Design the pressing face of a potato ricer's plunger. Datum: its centre, on the underside.

- It runs in a cup with an 83.5 mm bore, straight for 44 mm above the strainer, then flaring outward to 37 degrees.
- It enters from above at a tilt, and is still tilted about 10 degrees when 30 mm above the strainer. It must steer itself in and not catch.
- Little potato may pass round it once it is level.
- The stroke ends when it lands on the strainer, which is flat over 76 mm with a low turned-up edge.
- Two feet of a steel link are fixed on top, each 14.5 mm wide and flat from 26 to 36 mm either side of the centre. They push down with 920 N in all.
- Hot food and dishwasher; 100,000 a year.

The bore and the tilt pull against each other: a close fit seals, but a sharp or tight plate catches. At 82.2 mm the plate has 0.64 mm all round when level. Its edge turns up on a 5 mm radius, which slides over the flare, and stands 9 mm high.

The two feet load it in two places only, while the potato pushes back over the whole face. I stiffen it by shape instead of gauge, with the upturned edge and six radial ribs, pressed up 2 mm from below. The ribs lie at 60 degree steps, so both feet fall on flat lands between them, ready for spot welds. The underside keeps a flat that lands on the strainer.

This lets 1.21 mm sheet do. Soft 304 takes edge and ribs in one die.

The model, in FreeCAD:

```python
"""Plate."""

import math

import FreeCAD as App
import Part
from FreeCAD import Vector

PLATE_T, PLATE_D, PLATE_H, PLATE_CORNER = 1.21, 82.2, 9, 5
PLATE_RIBS, PLATE_RIB_AT, PLATE_RIB_L, PLATE_RIB_R, PLATE_RIB_H = 6, 20.5, 15, 5, 2  # radial ribs


def bottom_edges(shape):
    """The edges of the lowest face."""
    return min(shape.Faces, key=lambda f: f.CenterOfMass.z).Edges


def dish(d, corner, inset):
    """The solid that a flat dish with an upturned edge encloses: its outside, or with an inset its inside."""
    body = Part.makeCylinder(d / 2 - inset, PLATE_H, Vector(0, 0, inset))
    return body.makeFillet(corner - inset, bottom_edges(body))


def capsule(length, r):
    """A rod along x with ball ends, whose crest makes a pressed rib."""
    x, q = length / 2, r * math.sqrt(0.5)
    profile = Part.Wire([
        Part.LineSegment(Vector(-x - r, 0, 0), Vector(x + r, 0, 0)).toShape(),
        Part.Arc(Vector(x + r, 0, 0), Vector(x + q, q, 0), Vector(x, r, 0)).toShape(),
        Part.LineSegment(Vector(x, r, 0), Vector(-x, r, 0)).toShape(),
        Part.Arc(Vector(-x, r, 0), Vector(-x - q, q, 0), Vector(-x - r, 0, 0)).toShape(),
    ])
    return Part.Face(profile).revolve(Vector(0, 0, 0), Vector(1, 0, 0), 360)


def plate_form(inset):
    """The solid that the plate encloses, with its ribs pressed up from below."""
    rod = capsule(PLATE_RIB_L, PLATE_RIB_R + inset)
    rod = rod.translated(Vector(PLATE_RIB_AT, 0, PLATE_RIB_H - PLATE_RIB_R))
    ribs = [
        rod.rotated(Vector(0, 0, 0), Vector(0, 0, 1), i * 360 / PLATE_RIBS)
        for i in range(PLATE_RIBS)
    ]
    form = dish(PLATE_D, PLATE_CORNER, inset).cut(ribs)
    outlines = [e for e in bottom_edges(form) if e.Length < PLATE_D]  # the ribs' outlines, not the rim
    return form.makeFillet(3 * PLATE_T - inset, outlines)


plate = plate_form(0).cut(plate_form(PLATE_T))

result = plate
Part.show(result)
```
